Please design the after dry tube of a 180 mm underwater vehicle. It sees 1.0 MPa outside, in salt water. Its screws must bond it electrically to the vehicle's zinc anode.

Measure from its aft mouth. Neighbours' shoulders, 180 across, lie at 0 and 884. Their spigots reach in 42 aft and 86 fore, and are 171.8 across at the screws and 169.9 at the seals. Eight M5 threads lie at 12 (first 22.5° from the top) and eight at 828 (first at the top). O-rings, 171.3 across when free, lie at 25.5, 34, 806 and 814.5. A 4 mm pin on the port side, 16 from each shoulder and reaching 89.9 from the axis, must engage before a ring touches.

Fixed on top for good: a mast foot at 188 (40 across, pilot 24, seated 87.5 from the axis), an aerial boss at 228 (26, pilot 20, seated at 88.8) and a lifting bail at 382 (1,300 N upward). A rack 167 across slides through. Two levers must be able to start each joint. We need 12 a year.

Outside pressure sets the wall. 6061-T6 tube, bored through to 169, keeps 5.5 mm and passes the rack with 1 mm all round. As a long tube it collapses at 2 × 69,000 / 0.91 × (5.5 / 174.5)³ = 4.7 MPa.

Each mouth is bored 172 over the screws, then narrows at 20° to a 170 seal bore. The free O-rings therefore pass the screw holes without touching. The 4 mm of wall left at the screws takes M5 countersinks.

A notch 18.5 long and 4.1 wide takes each pin. Slots 18 wide and 3 deep, at top and bottom of both mouths, take the levers.

Foot and boss get flat seats of 41 and 27 with pilot holes of 24.2 and 20.2; the bail needs no seat. All three are welded on. Welding distorts the tube, so it is only rough bored before, and the seal bores are finished after. The wall is thinnest under the mast, at 3 mm, and needs a pressure test. Anodising and paint follow, with the screws' countersinks masked: both coatings insulate, and only bare metal there bonds the tube to the anode. The stainless screws go in with jointing compound, which keeps salt water off that bare metal.

The part in CadQuery (millimetres):

```python
"""Main tube."""

import cadquery as cq

TAIL_X = 352
MAST_X = 540
WHIP_X = 580
SECTION_X = 1236
EIGHT = tuple(45 * k for k in range(8))
EIGHT_BETWEEN = tuple(roll + 22.5 for roll in EIGHT)
CLEAR = {3: 3.4, 4: 4.5, 5: 5.5, 10: 10.5}
SINK = 0.3  # countersunk heads lie this far under the surface
SUNK_HEAD = {3: 6.72, 4: 8.96, 5: 11.2}  # ISO 10642
COUNTERSINK = {size: head + 2 * SINK for size, head in SUNK_HEAD.items()}


def ring(x, r, rolls):
    """Places round the X axis. Their z points outward."""
    return [cq.Location((x, 0, 0), (1, 0, 0), roll) * cq.Location((0, 0, r)) for roll in rolls]


HULL_D = 180
TUBE_BORE = 169
SEAL_BORE = 170
HULL_R = HULL_D / 2
SPIGOT, SCREW_SETBACK = 42, 12
LONG_SPIGOT, LONG_SETBACK = 86, 56
SCREW_BORE = 172
LEAD = 2.75
KEY_NOTCH_L = 18.5
KEY_NOTCH_W = 4.1
PRY_W, PRY_DEPTH, MOUTH_CUT = 18, 3, 5.5  # slots for two levers in each tube mouth
MAIN_L = SECTION_X - TAIL_X


def spigot_seat(mouth, way, length=SPIGOT, setback=SCREW_SETBACK):
    """The bore that takes a neighbour's spigot, from the tube's mouth inward."""
    return [(mouth + way * x, d) for x, d in ((0, SCREW_BORE + 1), (0.5, SCREW_BORE), (setback + 8, SCREW_BORE), (setback + 8 + LEAD, SEAL_BORE),
                                              (length + 2, SEAL_BORE), (length + 4, TUBE_BORE))]


AFT_SEAT = spigot_seat(0, 1)
MAIN_FORE_SEAT = spigot_seat(MAIN_L, -1, LONG_SPIGOT, LONG_SETBACK)
MAIN_OUTSIDE, MAIN_INSIDE = [(0, HULL_D), (MAIN_L, HULL_D)], AFT_SEAT + MAIN_FORE_SEAT[::-1]
MAIN_SCREWS = ring(SCREW_SETBACK, HULL_R, EIGHT_BETWEEN) + ring(MAIN_L - LONG_SETBACK, HULL_R, EIGHT)
MAST_SEAT_R, MAST_SEAT_D, WHIP_SEAT_R, WHIP_SEAT_D, PILOT_PLAY = 87.5, 41, 88.8, 27, 0.2
FOOT_PILOT_D = 24
BOSS_PILOT_D = 20
WELDED_SEATS = ((MAST_X - TAIL_X, MAST_SEAT_R, MAST_SEAT_D, FOOT_PILOT_D), (WHIP_X - TAIL_X, WHIP_SEAT_R, WHIP_SEAT_D, BOSS_PILOT_D))


def half_section(outside, inside):
    """What a lathe sees: the outline between two profiles, along the plane's x."""
    return cq.Workplane("XY").polyline([(x, d / 2) for x, d in outside + inside[::-1]]).close()


def countersunk(body, places, size, depth):
    raised = [place * cq.Location((0, 0, 0.5)) for place in places]
    return body.pushPoints(raised).cskHole(CLEAR[size], COUNTERSINK[size] + 1, 90, depth + 0.5)


def mouth_slots(length):
    """The key's notch and the pry slots at both ends of a tube."""
    mouths = [(0, 0), (length, 0)]
    notches = (
        cq.Workplane("XZ", origin=(0, HULL_R, 0))
        .pushPoints(mouths)
        .slot2D(2 * KEY_NOTCH_L, KEY_NOTCH_W)
        .extrude(MOUTH_CUT, both=True)
    )
    # each pry cutter passes right across the tube, through both walls
    slots = (
        cq.Workplane("XY")
        .pushPoints(mouths)
        .slot2D(PRY_W, 2 * PRY_DEPTH, 90)
        .extrude(HULL_R + MOUTH_CUT, both=True)
    )
    return notches, slots


tube = half_section(MAIN_OUTSIDE, MAIN_INSIDE).revolve(360, (0, 0, 0), (1, 0, 0))
for cutter in mouth_slots(MAIN_L):
    tube = tube.cut(cutter)
tube = countersunk(tube, MAIN_SCREWS, 5, 8)
for x, seat_r, seat_d, pilot_d in WELDED_SEATS:
    tube = tube.pushPoints([(x, 0, HULL_R)]).cboreHole(pilot_d + PILOT_PLAY, seat_d, HULL_R - seat_r, 10)

result = tube
```
